The wire nozzle of a sliding head stops 2.8 mm short of a plate of fragile cores, held back by a collar on a guide rod. If that collar slips, this part, carried by the nozzle's barrel, must meet a fixed rest first and take a 50 N shove by hand. The barrel is 20 mm across with a 6 mm bore that has to stay free; the rest's flat face stands 6.3 mm ahead of the barrel's mouth, 37 mm wide, from 26 mm up to about 5 mm below the barrel's axis, with a 22 mm round opening about that axis. A removable tip holder with a 19.7 mm collar fills the space right ahead of the mouth, and a sheet cover lies 26 mm below the axis. Yearly need: ten.

The part hugs the barrel from below and reaches 6 mm past its mouth, which leaves 0.3 mm to the rest. A slipped head therefore stops with 2.5 mm still between nozzle and cores.

It is 34 mm wide and goes down to 19 mm below the axis, so its flat front meets the rest on both sides of the opening and stays 7 mm above the cover. The 20 mm cradle ends 0.5 mm below the axis; the barrel drops straight in, and the tip holder's collar slides over it with 0.15 mm to spare.

Two M3 screws, 16 and 26 mm behind the mouth, go up through counterbores into the barrel's wall. Shared between them, 50 N is about 5 MPa of shear, even if friction holds nothing. At 46 mm long, the block lies along 40 mm of the barrel. The section is the same from end to end, so I mill the profile from aluminium in one set-up from the end; the bevel under the rear and the screw holes are cut afterwards.

The part in build123d (millimetres):

```python
"""Saddle. Its origin lies on the barrel's axis, in the front face, 6 mm ahead of the barrel's mouth; X runs to the rear, Z up.
SADDLE_X and SADDLE_SCREW_X are counted from the machine's left end, where the mouth lies at 134."""

import math
from build123d import *

CLEAR = {2: 2.4, 2.5: 2.9, 3: 3.4, 4: 4.5, 5: 5.5, 6: 6.6}
COUNTERBORE = {3: 6.5, 4: 8, 5: 10}
SINK = 2.24  # ISO 10642 head, times the thread
BARREL_D = 20
SADDLE_X, SADDLE_L, SADDLE_W, SADDLE_Z, SADDLE_BEVEL = 128, 46, 34, (-19, -5.5), 9
SADDLE_SCREW_X = (150, 160)
UP = (0, 0, 1)
CUT = Mode.SUBTRACT


def both(size, middle=0):
    return middle - size / 2, middle + size / 2


def face_of(axis, span):
    return {"X": Plane.YZ.offset(span[0]), "Y": Plane.XZ.offset(-span[1]), "Z": Plane.XY.offset(span[0])}[axis]


def prism(axis, corners, span, mode=Mode.ADD):
    """Extrudes an outline of (u, v) or (u, v, radius) corners along an axis."""
    plane = face_of(axis, span)
    with BuildSketch(plane) as sketch:
        Polygon(*[c[:2] for c in corners], align=None)
        for c in corners:
            if len(c) > 2 and c[2]:
                fillet(sketch.vertices().sort_by_distance((c[0], c[1], 0))[0], c[2])
    extrude(sketch.sketch, span[1] - span[0], dir=plane.z_dir, mode=mode)


def peg(axis, spots, d, span, mode=Mode.ADD):
    """Extrudes circles along an axis."""
    with BuildSketch(face_of(axis, span)) as sketch:
        with Locations(*spots):
            Circle(d / 2)
    extrude(sketch.sketch, span[1] - span[0], mode=mode)


def point_of(d):
    """Length of a 118 degree drill point."""
    return d / 2 / math.tan(math.radians(59))


def hole(mouths, way, d, depth, blind=False, bore=None, sink=0, core=None, clear=0):
    """Holes from their mouths along a way. bore: (d, depth) of a counterbore; sink: diameter of a
    countersink; core: (d, depth) of a tap drill that runs on; clear: length freed before the mouth."""
    section = [(0, -clear)]
    if bore:
        section += [(bore[0] / 2, -clear), (bore[0] / 2, bore[1]), (d / 2, bore[1])]
    elif sink:
        section += [(sink / 2, -clear)] * bool(clear) + [(sink / 2, 0), (d / 2, (sink - d) / 2)]
    else:
        section += [(d / 2, -clear)]
    section += [(d / 2, depth)]
    if core:
        d, depth = core
        section += [(d / 2, section[-1][1]), (d / 2, depth)]
    section += [(0, depth + point_of(d) * blind)]
    tool = Solid.revolve(Face(Wire.make_polygon([(r, 0, z) for r, z in section])), 360, Axis.Z)
    add([Plane(m, z_dir=way).location * tool for m in mouths], mode=CUT)


def screw_holes(mouths, way, size, depth, seat=0, sunk=False):
    """Clearance holes, counterbored down to a seat or countersunk."""
    hole(mouths, way, CLEAR[size], depth, bore=(COUNTERBORE[size], seat) if seat else None, sink=SINK * size + 0.1 if sunk else 0)


low, edge, w, b = *SADDLE_Z, SADDLE_W / 2, SADDLE_BEVEL
with BuildPart() as saddle:
    prism("X", [(-w, low), (w, low), (w, edge), (11, -0.5), (-11, -0.5), (-w, edge)], (0, SADDLE_L))
    peg("X", [(0, 0)], BARREL_D, (0, SADDLE_L), CUT)
    prism("Y", [(SADDLE_L - b, low), (SADDLE_L, low), (SADDLE_L, low + b - 2)], both(SADDLE_W), CUT)
    screw_holes([(x - SADDLE_X, 0, low) for x in SADDLE_SCREW_X], UP, 3, -low, 3.2)

result = saddle.part
```
